Four of these uprights hold up the rim frame round a delivery robot's load space, and the outer side panels hang on them; 200 a year. Heights are from the deck. At the foot each meets the end of a 20 mm square cross tube that lies on the deck. A ledge and its seal fill the space under the upright to 5 mm above the deck. At the head it carries a 20 mm square rail, whose underside is at 226 mm. The side panel's two M5 studs enter from outside at 35.5 and 195.5 mm. Each is held by a rubber bush, 9 mm with a 12 mm flange, that lets the panel grow in the sun, and by a washer and locknut, which can only be put in from the robot's inside. A person leaning on the rim pushes sideways with 200 N, shared by the four. Damp, with some salt.

Rail and cross tube are both 20 mm square, so I continue that section: 20 × 20 × 2 mm tube in 6063-T6, welded at foot and head. Sawn to 221 mm, it ends 5 mm above the deck, 2 mm clear of the ledge and with its outer edge on the soft seal, and still laps the cross tube's end by 15 mm.

The studs need a seat near the panel, but the nuts come from the far side. So the outer wall has 9 mm holes, in which the rubber bushes sit, and the inner wall has 13 mm holes opposite, through which bush flange, washer and nut pass. Both pairs are drilled in one jig, 160 mm apart.

Those holes make the weakest section. A quarter of 200 N on the full length gives at most 50 × 221 mm = 11 N m. With both holes out, the tube keeps about 395 mm³, so it sees 28 MPa, which leaves a margin beside the welds. The upright is powder coated after welding.

CAD program (FreeCAD, mm):

```python
"""Pillar, drawn lying down: x runs along it from its middle, which is 115.5 mm above the deck, and +z looks out to the side panel.

WAIST_Z, FOOT_Z and RIM_Z are heights from the ground, where the top of the deck is at 237.
"""

import FreeCAD as App
import Part
from FreeCAD import Vector

SIDES = (1, -1)  # left, right


def grid(du, dv, u=0, v=0):
    """The corners of a hole pattern about (u, v); two holes if one pitch is 0."""
    return sorted({(u + a * du / 2, v + b * dv / 2) for a in SIDES for b in SIDES}, reverse=True)


GASKET_GAP = 2
WAIST_Z = 240
FOOT_Z = WAIST_Z + GASKET_GAP  # panels and posts stand on a gasket
TUBE_WALL = 2
BAR, RIM_Z = 20, 483
STUD_PITCH = 160
STUD_SOCKET = 13
STUD_BUSH = (9, 12, 1.5)  # hole, flange, its thickness: a side panel grows by 0.4 at each stud in 25 K, and the rubber gives
PILLAR_L = RIM_Z - BAR - FOOT_Z


def square_tube(size, length, thickness=TUBE_WALL):
    inner = size - 2 * thickness
    outside = Part.makeBox(length, size, size, Vector(-length / 2, -size / 2, -size / 2))
    inside = Part.makeBox(length, inner, inner, Vector(-length / 2, -inner / 2, -inner / 2))
    return outside.cut(inside)


tube = square_tube(BAR, PILLAR_L)
for x, y in grid(STUD_PITCH, 0):
    tube = tube.cut(Part.makeCylinder(STUD_BUSH[0] / 2, BAR, Vector(x, y, 0)))
    # bushes and nuts pass, and bear on the outer wall
    tube = tube.cut(Part.makeCylinder(STUD_SOCKET / 2, BAR, Vector(x, y, 0), Vector(0, 0, -1)))

result = tube
Part.show(result)
```
